Design the wheel that drives one rubber track of a small indoor robot. Measure along the axle from the track's middle, inboard negative, in mm.

- Floor: 14 below the axle; the belt with its cleats is 2.2 thick.
- Belt: 24 wide, round lugs of radius 1.3 at 6 pitch, centred 0.3 inside its inner face. Two rows, each from 1.3 to 9 off the middle.
- Motor shaft: 3 across, 2.5 over its flat, tip at -5. A fixed wall stands at -13.3.
- Outer bearing: greased blind plastic sleeve from 9.3 to 14.5, bore 4.8 at its mouth, tapering 0.6 degrees a side. It also keeps the wheel on.
- Torque 25 mN m running, 80 stalled, at 120 rpm; the belt pulls 7.4 N across the axle.
- Dust and pet hair. 100,000 a year.

A belt 2.2 thick over a 14 mm axle height gives a drum of 11.8 radius. Thirteen lugs at 6 mm make a pitch radius of 12.4, which falls inside the rubber, so thirteen grooves it is. They stop 0.9 short of the middle on each side, and the 1.8 mm ring left there runs between the lug rows and guides the belt.

I mould it in acetal, which slides well in a greased sleeve. A central web and six ribs a side replace a solid core, so the walls stay thin enough to mould evenly.

The hub slides 7.3 mm onto the shaft without pressing. At stall the flat carries 80 / 0.75 = 107 N near one edge, about 30 MPa at the peak, which acetal stands. The shaft ends short of the middle, so a 4.6 mm journal on the far side takes the rest of the belt's pull. The bottom of the shaft hole and the sleeve's end hold the wheel sideways, with 0.3 of play.

CAD program (CadQuery, mm):

```python
"""Sprocket. It slides onto the motor's 3 mm shaft, whose flat turns it. Its journal runs in the outer bearing's sleeve, which keeps it on."""

import math
import cadquery as cq

draft, fine_draft = 1, 0.6
wall = 1.6
root_r = 0.5
track_x = 31.4
wheel_teeth = 13
drum_r = 11.8
lug_circle_r = 11.5
lug_r = 1.3
drum_w, guide_w, web_t, rim_in_r, spokes, spoke_t = 22, 1.8, 1.8, 8.2, 6, 1.3
hub_d, hub_ends = 6.4, (-12.3, 9)
stub_d, stub_l = 4.6, 5.2  # the sprocket's outer journal
motor_x = 16.4
shaft_d = 3
shaft_flat = 2.5
shaft_l = 10
shaft_play = 0.05


def lean(length, angle=draft):
    return abs(length) * math.tan(math.radians(angle))


def polar(r, angle):
    return r * math.cos(math.radians(angle)), r * math.sin(math.radians(angle))


def rod(d, start, way, length, angle):
    """A round pin of diameter d at start. It narrows on its way by the angle, or widens if that is negative."""
    end_r = d / 2 - lean(length, angle)
    return cq.Workplane(obj=cq.Solid.makeCone(d / 2, end_r, length, cq.Vector(*start), cq.Vector(*way)))


UP = (0, 0, 1)
DOWN = (0, 0, -1)


def toothed_wheel():
    """The drum with its two rows of lug grooves, guide ring, web, spokes and hub; -z is inboard."""
    wheel = rod(2 * drum_r, (0, 0, 0), UP, drum_w / 2, 0.7)
    for k in range(wheel_teeth):
        x, y = polar(lug_circle_r, 90 + 360 * k / wheel_teeth)
        wheel = wheel.cut(rod(2 * lug_r + 0.3, (x, y, guide_w / 2), UP, drum_w / 2, -draft))
    pocket = rod(2 * rim_in_r, (0, 0, web_t / 2), UP, drum_w / 2, -fine_draft)
    wheel = wheel.cut(pocket.faces("<Z").edges().fillet(root_r))

    spoke_l = rim_in_r + 0.6
    spoke = (
        cq.Workplane("XY")
        .center(spoke_l / 2, 0)
        .rect(spoke_l, spoke_t)
        .extrude(drum_w / 2 - 3, taper=fine_draft)
    )
    for k in range(spokes):
        wheel = wheel.union(spoke.rotate((0, 0, 0), (0, 0, 1), 360 * k / spokes))

    return (
        wheel.mirror("XY", union=True)
        .union(rod(hub_d, (0, 0, 0), DOWN, -hub_ends[0], fine_draft))
        .union(rod(hub_d, (0, 0, 0), UP, hub_ends[1], fine_draft))
    )


def flatted(d, flats, z0, z1):
    """A shaft along z with one flat on +y."""
    plane = cq.Workplane("XY", origin=(0, 0, z0))
    limits = plane.center(0, (flats - d) / 2).rect(2 * d, flats).extrude(z1 - z0)
    return plane.circle(d / 2).extrude(z1 - z0).intersect(limits)


shaft_end = motor_x + shaft_l - track_x
stub = rod(stub_d, (0, 0, hub_ends[1]), UP, stub_l, fine_draft).faces(">Z").edges().chamfer(0.4)
sprocket = (
    toothed_wheel()
    .union(stub)
    .cut(flatted(shaft_d + shaft_play, shaft_flat + shaft_play, hub_ends[0], shaft_end))
    .cut(rod(shaft_d + 0.8, (0, 0, hub_ends[0]), UP, 0.9, 45))
    .cut(rod(2.6, (0, 0, hub_ends[1] + stub_l), DOWN, hub_ends[1] + stub_l - shaft_end - wall, fine_draft))
)

result = sprocket
```
